- Clamps the last reducer of a welding robot into its wrist, and guards the gap round the turning output next to the tool.
- Datum: the reducer flange's front face, on its axis; z towards the tool, mm.
- Reducer flange: 73 diameter, 7 thick, standing 0.5 proud of the wrist, with eight M3 clearance holes on a 66 circle. The wrist behind has matching threads and is 79 across.
- Turning output: 55 diameter; it ends at z 15, where a tool flange of the same diameter follows up to z 20. The tool's mounting face is at z 26.
- A gauge with a 4 mm pin must be able to set the zero angle from a point at radius 33.
- Load: 23 N m peak torque and 8 N m tilting from the tool.
- Hot spatter and knocks. 400 a year.

The ring bears only on the reducer's flange, which stands proud, so the screws clamp flange and ring together and not the wrist's rim.

I make it 17 mm high. It then reaches 2 mm past the joint between output and tool flange, and stays 9 mm behind the tool's face. The 57 mm bore leaves 1 mm round the turning parts, a narrow way in for spatter.

Outside it is 77 mm, just within the wrist. That gives a 10 mm wall for the screws: a 6.5 mm counterbore on the 66 mm circle leaves 1.25 mm inside and 2.25 outside. The M3 heads sit 1.5 mm below the face, out of the way of knocks. Their counterbores open towards the arc, so spatter can still reach them: anti-spatter paste in the sockets keeps them free for the key. At 23 / 0.033 / 8 = 87 N each they are lightly loaded.

With walls that thin next to the arc I choose C45 steel, turned, drilled and blackened. A 4 mm hole, 6 deep, between two screws takes the gauge's pin.

CAD program (build123d, mm):

```python
"""Flange ring."""

import math
from typing import NamedTuple
from build123d import *

FRONT = (1, 0, 0)
FAR = (0, 1, 0)
UP = (0, 0, 1)
ZERO_D = 4
ZERO_DEPTH = 6
LEAD_IN = 0.5
PITCH = {3: 0.5, 4: 0.7, 5: 0.8, 6: 1, 8: 1.25, 16: 2}
CLEARANCE = {3: 3.4, 4: 4.5, 5: 5.5, 6: 6.6, 8: 9, 16: 17.5}
COUNTERBORE = {3: 6.5, 4: 8, 5: 10, 6: 11, 8: 15, 16: 33}
J6_FACE_X = 62
RING_D, RING_BORE, RING_H = 77, 57, 17


class Reducer(NamedTuple):
    """A strain-wave unit with a crossed-roller output bearing; lengths run from its input face."""
    d: float
    flange: float
    circle: float
    screw: int
    screws: int
    output: float
    length: float
    output_circle: float
    output_screw: int
    output_screws: int
    boss: float
    boss_length: float
    shaft: float
    bore: float
    shaft_length: float
    hollow: bool = False


SHAFT_14 = Reducer(73, 7, 66, 3, 8, 55, 22, 47, 3, 8, 30, 22, 10, 0, 54)


def at(x, y, z, way=UP, across=None):
    """A frame at a point, with its z along way and its x along across."""
    return Plane((x, y, z), x_dir=across or (FAR if way[0] else FRONT), z_dir=way).location


def ring(frame, circle, count, start=0):
    return [frame * Rot(0, 0, start + 360 * k / count) * Pos(circle / 2, 0, 0) for k in range(count)]


def oblong(x0, x1, y0, y1, r=0):
    return [(x0, y0, r), (x1, y0, r), (x1, y1, r), (x0, y1, r)]


def turns(corners):
    """Each corner (x, y, radius) of an outline, with the directions in and out."""
    points = [Vector(c[:2]) for c in corners]
    for k, (p, c) in enumerate(zip(points, corners)):
        yield p, (p - points[k - 1]).normalized(), (points[(k + 1) % len(points)] - p).normalized(), sum(c[2:])


def outline(plane, corners):
    """A sketch of straight lines with rounded corners."""
    arcs = []
    for p, a, b, r in turns(corners):
        half = math.radians(a.get_angle(b)) / 2
        arcs.append((p - a * r * math.tan(half), p + (b - a).normalized() * r * (1 / math.cos(half) - 1), p + b * r * math.tan(half)) if r else (p,))
    with BuildSketch(plane) as sketch:
        with BuildLine():
            for before, arc in zip(arcs[-1:] + arcs, arcs):
                if (arc[0] - before[-1]).length > 1e-5:
                    Line(before[-1], arc[0])
                if len(arc) > 1:
                    ThreePointArc(*arc)
        make_face()
    return sketch.sketch


def half_section(frame, profile):
    """The sketch (radius, height, corner radius) and the axis for a revolve about a frame's z."""
    plane = Plane(frame)
    return outline(Plane(plane.origin, x_dir=plane.x_dir, z_dir=-plane.y_dir), profile), Axis(plane.origin, plane.z_dir)


def chamfered(profile, size=LEAD_IN):
    """An anticlockwise turned profile with its square outer corners chamfered; a corner with a radius keeps it."""
    points = []
    for p, a, b, r in turns(profile):
        points += [(p, r)] if r else [(p - a * size,), (p + b * size,)] if p.X and a.cross(b).Z > 0.99 else [(p,)]
    return [(round(p.X, 3), round(p.Y, 3), *r) for p, *r in points]


class Cut(NamedTuple):
    """A machined feature at each of spots, from top down to bottom along the spot's z.
    kind: drill, tap, ream, fit, bore (a fit with a lead-in), groove, seat (a plain round), pocket or face (size; d is twice the corner radius).
    cored: the diameter that is open before it is cut."""
    kind: str
    spots: list
    d: float
    top: float
    bottom: float
    size: tuple = ()
    cored: float = 0


class Bolts(NamedTuple):
    """Socket screws: each spot lies on the tapped face, with its z towards the head."""
    spots: list
    d: int
    length: int
    grip: float

    def seen_from(self, frame):
        return self._replace(spots=[frame.inverse() * spot for spot in self.spots])

    def tapped(self, through=0):
        return Cut("tap", self.spots, self.d, 0, -(through or self.length - self.grip) - 2.5 * PITCH[self.d])

    def passing(self, high=0):
        return Cut("drill", self.spots, CLEARANCE[self.d], high or self.grip, -LEAD_IN)

    def sunk(self, deep):
        return Cut("seat", self.spots, COUNTERBORE[self.d], self.grip + deep, self.grip)

    def seats(self):
        return [spot * Pos(0, 0, self.grip) for spot in self.spots]

    def on_washer(self, washer):
        return self._replace(grip=self.grip + washer[2])


def zero_hole(spot, depth=ZERO_DEPTH):
    return Cut("ream", [spot], ZERO_D, 0, -depth)


def machine(cuts):
    """Takes holes, seats, pockets and faces out of the part that is being built."""
    for cut in cuts:
        r = cut.d / 2
        with BuildPart(mode=Mode.PRIVATE) as tool:
            if cut.size:
                x, y = cut.size[0] / 2, cut.size[1] / 2
                extrude(outline(Plane.XY.offset(cut.bottom), oblong(-x, x, -y, y, r)), cut.top - cut.bottom)
            elif cut.kind == "tap":
                core, floor = r - PITCH[cut.d] / 2, cut.bottom - 2 * PITCH[cut.d]
                revolve(*half_section(ORIGIN, [(0, floor), (core, floor), (core, cut.bottom), (r, cut.bottom), (r, cut.top), (0, cut.top)]))
            elif cut.kind == "bore":
                revolve(*half_section(ORIGIN, [(0, cut.bottom), (r, cut.bottom), (r, cut.top - LEAD_IN), (r + LEAD_IN, cut.top), (0, cut.top)]))
            else:
                revolve(*half_section(ORIGIN, oblong(cut.cored / 2 * (cut.kind == "groove"), r, cut.bottom, cut.top)))
        add([spot * tool.part for spot in cut.spots], mode=Mode.SUBTRACT)


ORIGIN = Location()
J6_UNIT = at(J6_FACE_X, 0, 0, FRONT)
J6_HOUSING = J6_UNIT * Rot(0, 0, 180 / SHAFT_14.screws)
J6_HOUSING_BOLTS = Bolts(ring(J6_HOUSING, SHAFT_14.circle, SHAFT_14.screws), 3, 25, 19.5)
RING_PROFILE = chamfered([(RING_BORE / 2, 0), (RING_D / 2, 0), (RING_D / 2, RING_H - 1.2), (RING_D / 2 - 1.2, RING_H), (RING_BORE / 2, RING_H)], 0.3)
RING_BOLTS = J6_HOUSING_BOLTS.seen_from(J6_UNIT)._replace(grip=J6_HOUSING_BOLTS.grip - SHAFT_14.flange)
RING_CUTS = [RING_BOLTS.passing(RING_H), RING_BOLTS.sunk(RING_H - RING_BOLTS.grip),
             zero_hole(Pos(SHAFT_14.circle / 2, 0, RING_H))]  # a two-pin gauge joins it to the tool flange's pin hole

with BuildPart() as clamp:
    revolve(*half_section(ORIGIN, RING_PROFILE))
    machine(RING_CUTS)

result = clamp.part
```
